- Closes the sloping deck behind a robot's head; rain must run off aft.
- Datum: centre line of the finished deck surface, which falls 17° aft. Sizes run along the slope, from a zero 74 mm aft of the middle between the axles.
- Two frame tubes across, their tops 3.2 mm under the surface, at 80 and 380 mm aft, with M5 threads 158 mm to each side.
- Each screw stands in an 8 mm metal sleeve with a 16 mm flange. It stands on the thread's 0.6 mm head, and with it spans exactly 3 mm.
- Side covers' edges: 170 mm from the centre line at 92 mm forward, widening to 198 mm at 447 mm aft. A rear cover begins at 454 mm.
- The head's rear wall ends 37 mm above the surface, 84 mm forward. That opening must be nearly closed.
- Wanted: a raised flat of at least 240 x 230 mm, centred 98 mm aft, for accessories.
- Outdoors, over a temperature span of 40 °C or more. 120 a year.

A shallow tray of about 540 x 390 mm, needed 120 times a year, suits thermoforming in PC-ABS. It is then trimmed, drilled and painted. Every upright face leans 8° so that it leaves the mould, and edges are rounded because the sheet thins there.

At the front a step rises 32 mm and leaves 4 to 5 mm under the head's wall. Between its foot and each side cover about 14 mm stay open, over the full height of 37 mm, so the opening is not yet nearly closed there. A block of closed-cell foam, 15 mm thick and 32 mm high, must be bonded to each end of the step. The accessory pad is 278 x 268 mm at its foot and 10 mm high. An 8 mm lip runs down the sides and the rear.

The sheet is 3.2 mm thick, but the sleeves span 3 mm. So each hole is spot-faced by 0.2 mm over 18 mm, and the flange lies snug without crushing the plastic.

Over 316 mm between screws and 40 °C the cover grows about 0.9 mm. The 10.5 mm holes leave 1.25 mm round each sleeve, and the spot faces 1 mm round each flange, which is enough for that.

The model, in build123d:

```python
"""Deck cover."""

import functools
import math
from build123d import *

def sin(degrees):
    return math.sin(math.radians(degrees))


def cos(degrees):
    return math.cos(math.radians(degrees))


def tan(degrees):
    return math.tan(math.radians(degrees))


SIDES = (1, -1)
LIMITER_HOLE = 10.5
WALL = 3
SEAM_Z = 901
SEAM_HALF = 150
SIDE_LEAN = 10


def side_x(z):
    return SEAM_HALF + (SEAM_Z - z) * tan(SIDE_LEAN)


DECK_FALL = 17
SHELL_STEP = (74, 772)
DECK = Plane((0, SHELL_STEP[0], SHELL_STEP[1] - 2), x_dir=(1, 0, 0), z_dir=(0, sin(DECK_FALL), cos(DECK_FALL)))
DECK_FRONT, DECK_BACK, DECK_LIP, DECK_WALL, DECK_SPOT_D = -92, 447, 8, 3.2, 18
PAD, PAD_V, PAD_H, STEP_HALF, STEP_V, STEP_H = (278, 268), 98, 10, 156, -72, 32
COVER_SCREW_X = 158
DECK_BAR_V = (80, 380)


def outline(*corners):
    """A flat polygon; a corner (x, y, r) is rounded."""
    with BuildSketch() as sketch:
        Polygon(*[corner[:2] for corner in corners], align=None)
        for x, y, r in (corner for corner in corners if len(corner) == 3):
            fillet(sketch.vertices().sort_by_distance((x, y, 0))[0], r)
    face = sketch.face()
    return Sketch([face if face.normal_at().Z > 0 else -face])


@functools.cache
def deck_body(inset):
    """The deck cover as a full body, in the deck's own plane."""
    half = lambda v: side_x(DECK.from_local_coords((0, v, 0)).Z) - 0.5
    front, low, draft = DECK_FRONT - 80, 30, 8
    sides, roofs = 0.9 * inset, 0.82 * inset  # the sheet is drawn thinner there
    shrink = sides / cos(draft) - inset * tan(draft)
    with BuildPart() as body:
        for depth in (low, inset):
            grow = depth * tan(draft) - sides / cos(draft)
            back = DECK_BACK + grow
            with BuildSketch(Plane.XY.offset(-depth)):
                add(outline((-half(front) - grow, front), (half(front) + grow, front), (half(back) + grow, back, 25 + grow), (-half(back) - grow, back, 25 + grow)))
        loft(ruled=True)
        fillet(body.edges().group_by(Axis.Z)[-1].filter_by(lambda e: e.center().Y > front + 10), 6 - inset)
        for size, v, high, r in ((PAD, PAD_V, PAD_H, 14), ((2 * STEP_HALF, 70), STEP_V - 35, STEP_H, 25)):  # accessory pad, and the step under the head
            with BuildSketch(Plane.XY.offset(-inset)):
                with Locations((0, v)):
                    RectangleRounded(size[0] - 2 * shrink, size[1] - 2 * shrink, r - shrink)
            roof = high - roofs
            extrude(amount=roof + inset, taper=draft)
            fillet(body.edges().filter_by_position(Axis.Z, roof - 0.01, roof + 0.01).filter_by(lambda e: e.bounding_box().size.Z < 0.01), 5 - inset / 2)
        top = body.faces().filter_by(Plane.XY).filter_by_position(Axis.Z, -inset - 0.01, -inset + 0.01).sort_by(SortBy.AREA)[-1]
        fillet([e for wire in top.inner_wires() for e in wire.edges()], 2 + inset)
    return body.part


with BuildPart() as cover:
    add(deck_body(0))
    add(deck_body(DECK_WALL), mode=Mode.SUBTRACT)
    split(bisect_by=Plane.XY.offset(-DECK_LIP))
    split(bisect_by=Plane((0, DECK_FRONT, 0), z_dir=(0, 1, 0)))
    with Locations(*[(s * COVER_SCREW_X, v) for s in SIDES for v in DECK_BAR_V]):  # spot-faced to the 3 mm that the sleeves span
        CounterBoreHole(LIMITER_HOLE / 2, DECK_SPOT_D / 2, DECK_WALL - WALL, 2 * WALL)

result = cover.part
```
